A plastic box on a motor's flat metal top lets the power lead out. One rubber part should seal box, lead and metal to IP65. Datum: the metal surface at the middle of the box's front; s runs back, x across.

- Box rim: a rebate, 1.7 mm wide and 1.8 mm high, round a room from s 2.6 to 28.4 and x ±15.4. On each side the room is notched in to x 9.3, between s 7.8 and 17.2, for a screw. The rim seats on metal.
- Lead: 7 mm, leaving forward 5.0 mm above the metal, under a 9.2 mm arch in the box, 4 mm long. A ferrule at s 5.3, flange 9.4 mm, takes the pull.
- Opening in the metal: 13 × 6.4 mm slot at s 21.7, 3.2 mm deep. A 9 × 4 mm plug passes through it.
- An earth tag is screwed to the metal at x 12, s 24.3.
- The metal is the motor's housing as far as s 30.5. There a seam parts it from the rear bracket, and the seal must stay clear of that seam.
- Oil mist, about 100 °C; 60,000 a year.

Separate seals for rim and lead would leave a gap where they meet under the arch. I mould them as one piece in NBR, with a side pin for the lead's bore.

A bead, 1.5 mm wide and 2.4 mm high, follows the rebate, which squeezes it to 1.8 mm. A web of 0.8 mm joins it up inside and keeps it in shape.

At the front the bead runs into a bush, 10 mm across with a 6.8 mm bore. On the 7 mm lead, under the 9.2 mm arch, its 1.6 mm wall is pressed to 1.1 mm at the sides. Between the metal and the arch's top, 9.6 mm up, the lead leaves 2.6 mm for two walls that are 3.2 mm together. So the lead sinks about 0.2 mm, for which the ferrule has room, and the walls above and below it are each pressed to about 1.3 mm. The ferrule takes the pull, so the bush only has to seal.

A collar with a 0.8 mm wall drops into the slot in the metal. It places the whole part before the box goes on, and lines the edge where the plug passes. Its opening of 11.4 × 4.8 mm clears the plug.

The web has two windows. One makes room for the ferrule's flange, which comes within 0.3 mm of the metal, and within 0.1 mm once the lead has sunk. The other lets the earth tag sit on the metal.

The tag's window lies partly over the collar, from x 0 to 6.5 behind s 21.0. Cut right through, it would take away over a quarter of the collar and leave the slot's edge bare there. So I cut it only from the metal's surface up, which leaves the collar whole over its 3.2 mm depth. Under the window the collar has no web above it and hangs from its two ends.

The model, in CadQuery:

```python
"""Power grommet. The box's gasket: a bead round a web, with the lead's bush on it and a collar that places it in the housing's way; drawn free.

z = 0 is the metal and y = 0 the box's front; y runs forward, so s is -y.
"""

import math
import cadquery as cq

PLATE = 8
DECK_Y = 41.2
BORE = 76
DRAFT = 1
BEAD_W = 1.5
BEAD_H = 2.4
BEAD_FOOT = 0.8
REBATE_W = 1.7
BOX_AT = 68.5
BOX_L = 32
BOX_W = 36
BOX_SCREW_AT, BOX_SCREW_X, RECESS_W = 12.5, 14, 6.8
POWER_LEAD_Y = 46.2
BUSH_D = 10
BUSH_BORE = 6.8
BUSH_L = 4
BOX_WALL, BOX_BACK_WALL = 2.6, 3.6  # the bead stays clear of the seam between housing and bracket
ANCHOR_RIB = 1.3
WAY_AT, WAY_L, WAY_W, COLLAR_WALL = 90.2, 13, 6.4, 0.8  # the phase plug's way through the housing
FERRULE_AT = BOX_AT + BUSH_L + ANCHOR_RIB


def tan(angle):
    return math.tan(math.radians(angle))


def bead(room):
    """A gasket's round-topped bead, in the middle of the rebate round a room."""
    inner = cq.Workplane().placeSketch(room((REBATE_W - BEAD_W) / 2)).extrude(BEAD_H)
    outer = cq.Workplane().placeSketch(room((REBATE_W + BEAD_W) / 2)).extrude(BEAD_H)
    return outer.cut(inner).faces(">Z").edges().fillet(0.6)


def arch(d, height, length, y=0):
    """A round-topped bar about the power lead, which lies at that height."""
    foot = d / 2 + height * tan(DRAFT)
    return (
        cq.Workplane("XZ", origin=(0, y, 0))
        .moveTo(d / 2, height)
        .threePointArc((0, height + d / 2), (-d / 2, height))
        .lineTo(-foot, 0)
        .lineTo(foot, 0)
        .close()
        .extrude(length)
    )


def box_plan(grow=0):
    """The room within the box's rim, which leaves both screws outside the seal."""
    width = BOX_W - 2 * BOX_WALL
    length = BOX_L - BOX_WALL - BOX_BACK_WALL
    return (
        cq.Sketch()
        .push([(0, -BOX_WALL - length / 2)])
        .rect(width + 2 * grow, length + 2 * grow)
        .reset()
        .push([(side * (BOX_SCREW_X + 4), -BOX_SCREW_AT) for side in (-1, 1)])
        .slot(8, RECESS_W + BOX_WALL - 2 * grow, mode="s")
        .reset()
        .vertices(">X or <X")
        .fillet(1 + grow)
        .reset()
    )


way = (0, BOX_AT - WAY_AT)
lead_z = POWER_LEAD_Y - DECK_Y

web = cq.Workplane().placeSketch(box_plan(REBATE_W / 2)).extrude(BEAD_FOOT)
bush_bore = cq.Workplane("XZ").center(0, lead_z).circle(BUSH_BORE / 2).extrude(BUSH_L, both=True)
collar = cq.Workplane().center(*way).slot2D(WAY_L, WAY_W).extrude(BORE / 2 - DECK_Y)
way_through = (
    cq.Workplane()
    .center(*way)
    .slot2D(WAY_L - 2 * COLLAR_WALL, WAY_W - 2 * COLLAR_WALL)
    .extrude(PLATE, both=True)
)

# room for the ferrule's flange
flange_room = (
    cq.Workplane()
    .center(0, BOX_AT - FERRULE_AT - 0.7)
    .rect(7, 2.4)
    .extrude(PLATE, both=True)
    .edges("|Z")
    .fillet(0.8)
)

# and for the earth tag, from the metal up, so that the collar stays whole
tag_room = (
    cq.Workplane()
    .center(0, BOX_BACK_WALL - BOX_L + 0.2)
    .rect(BOX_W / 2 - BOX_WALL - 0.2, 7.2, centered=False)
    .extrude(PLATE)
    .edges("|Z")
    .fillet(1)
)

result = (
    bead(box_plan)
    .union(web)
    .union(arch(BUSH_D, lead_z, BUSH_L + 0.7, 0.7))
    .cut(bush_bore)
    .union(collar)
    .cut(way_through)
    .cut(flange_room)
    .cut(tag_room)
)
```
